The sheet wings at the front of a press are drilled alike for a button station, but one of them carries none. This part closes its spare holes, and protects the flange there from trims carried past.

- Flange: 80 mm wide, 3 mm sheet, with one folded and one cut edge.
- Spare holes: two of 6.6 mm, 40 mm apart, level, and centred on the flange's width.
- No fastener may stand proud at the front, where it could catch a sleeve or a trim.
- It must come off again if a station is fitted later. The back of the flange can be reached, but the housing of a light curtain stands 10 mm behind it, across one of the holes.
- Indoors, in the colour of the machine.
- Two a year.

A thin cover would close the holes but dent with the sheet. I saw a solid block from S235 flat bar: 90 mm across the flange, 40 mm high and 20 mm thick. It passes both edges of the flange by 5 mm, so a trim meets the block and not the cut sheet.

Two holes match the spare ones, 40 mm apart at mid-height. They are countersunk for M6, so the heads lie flush. The screws run through the flange to nuts behind, and the pad comes off without damage. Pad and flange take 23 mm, so M6 x 30 screws leave 7 mm for thin lock nuts and end 3 mm short of the curtain's housing. Screws of 35 mm would hit it.

The shape needs two saw cuts, two drilled holes and a little filing, which suits two pieces a year. The block stands 20 mm proud of the flange, and sharp edges at its front could scratch a trim or catch a sleeve. So I file a 2 mm chamfer round the front face, and deburr the other edges, before it is painted. Paint matches it to the wing and keeps off rust.

The model, in CadQuery:

```python
"""Button pad."""

import cadquery as cq

CLEAR = {3: 3.4, 4: 4.5, 5: 5.5, 6: 6.6, 8: 9, 10: 11, 12: 13.5, 16: 17.5}
BUTTON_PAD = (90, 20, 40)
BUTTON_SCREW = 20
BUTTON_PAD_CHAMFER = 2  # round the front face, where sleeves and trims pass


def countersunk(body, size, plane, at):
    """Countersunk clearance holes through the body, sunk from the plane."""
    return (
        body.copyWorkplane(cq.Workplane(plane))
        .pushPoints(at)
        .cskHole(CLEAR[size], 2.25 * size, 90)  # ISO 10642 head
    )


pad = (
    cq.Workplane("XY")
    .box(*BUTTON_PAD, centered=(True, True, False))
    .faces("<Y")
    .edges()
    .chamfer(BUTTON_PAD_CHAMFER)  # before the holes add their own edges to this face
)

front = cq.Plane.named("XZ", origin=(0, -BUTTON_PAD[1] / 2, BUTTON_PAD[2] / 2))
pad = countersunk(pad, 6, front, [(-BUTTON_SCREW, 0), (BUTTON_SCREW, 0)])

result = pad
```
